In a laser fluorescence sensor, a beam splitter lets a little of the ultraviolet light straight through, and that light has to be caught before it strays towards the detector. It leaves along the axis of a port in the optic block, threaded M12 x 0.5 and 4 mm deep. The same piece must hold a photodiode on that axis to time each 1 ns pulse: a metal can 4.7 mm across and 5 mm long, with a 5.4 mm flange 1 mm thick at its lead end. The whole sensor flies in vibration and salt damp. Forty are needed a year.

Everything here lies on the beam's axis, so the piece is a small turned tube of 6061-T6, threaded and drilled in one clamping to aim the diode straight down the port. Black anodising lets its inside absorb the stray light.

The M12 x 0.5 nose is 3.5 mm long, so it doesn't bottom in the 4 mm port. A relief behind the thread lets the 16 mm body close flat on the block, which keeps light from leaking past.

An 8 mm bore, 9.5 mm deep, takes the beam in. It ends at a floor with a 4.8 mm hole for the diode, whose can is bonded in from outside with its flange against the end face. The body is 12 mm long, which leaves the can's front 1 mm behind the floor: it sees the pulse arrive, and the black ring of floor round it takes light that misses the hole.

The model, in FreeCAD:

```python
"""Beam dump. Takes the light that leaks through the dichroic plate; the start diode in its floor sees each pulse leave."""

import FreeCAD as App
import Part
from FreeCAD import Vector

PORT_THREAD = 12
DUMP_L = 12
DIODE_D = 4.7


def lathe(*corners):
    """A half section (radius, z) revolved about z."""
    points = [Vector(x, 0, z) for x, z in corners]
    face = Part.Face(Part.makePolygon(points + points[:1]))
    return face.revolve(Vector(0, 0, 0), Vector(0, 0, 1), 360)


r, seat = PORT_THREAD / 2, (DIODE_D + 0.1) / 2
result = lathe((4, -3.5), (r - 0.4, -3.5), (r, -3.1), (r, -1), (r - 0.4, -1), (r - 0.4, 0), (8, 0), (8, DUMP_L - 0.5), (7.5, DUMP_L), (seat, DUMP_L), (seat, 6), (4, 6))

Part.show(result)
```
